Rain and spray run down the front of a robot's sensor head, past its camera, and should drip off before they reach the chin, which leans back. The face is a vertical painted steel sheet, 156 mm wide. Measured from the camera's axis, the camera's bezel has a 19 mm radius, and the face bends back 50 mm below. Apart from water and the odd knock the piece carries nothing. One is fitted to each of 120 robots a year.

A drip edge has to stand out from the face and slope down to its outer edge. A small flat strip can do both, so this is one, laser-cut from 4 mm S355. It is stiff enough to take a knock, and can be welded to the hood and painted with it.

It is 6 mm deep and 156 mm wide, as wide as the face. A strip of 108 mm would reach well past the 38 mm bezel at both sides and catch what runs off the camera, but water on the outer 24 mm at each side of the face would still run onto the chin. Its place is just above the bend, where water would otherwise follow the sheet inward. Under a level strip, drops could creep back along the underside to the sheet. So it is welded on sloping 30 degrees down, which puts its outer edge 3 mm lower than its root, and the drops fall 5.2 mm in front of the face. The tilt opens a wedge above the root, 2 mm wide at the top; the weld runs along it over the full width and fills it.

The two outer corners are rounded to 4 mm and the piece is tumbled, because hands reach this edge when the head is serviced.

CAD program (build123d, mm):

```python
"""Head rib. A drip edge under the camera.

x = 0 is the hood's face, y = 0 lies straight below the camera's axis, and z = 0 is the lower edge of the strip's root, 48 mm below that axis.
The strip is drawn as it is welded on, sloping down; the weld fills the wedge above its root.
"""

from build123d import *

HEAD_RIB = (6, 156, 4)  # as wide as the hood's face
HEAD_RIB_SLOPE = 30  # degrees down, so that drops run to the outer edge


def outline(*corners):
    """A flat outline from corners (x, y) or (x, y, radius)."""
    face = Face(Wire.make_polygon([c[:2] for c in corners]))
    for x, y, r in (c for c in corners if len(c) > 2):
        face = face.fillet_2d(r, [face.vertices().sort_by_distance((x, y, 0))[0]])
    return face if face.normal_at().Z > 0 else -face


depth, width, t = HEAD_RIB
with BuildPart() as rib:
    extrude(Rot(0, HEAD_RIB_SLOPE, 0) * outline((0, -width / 2), (depth, -width / 2, 4), (depth, width / 2, 4), (0, width / 2)), t)

result = rib.part
```
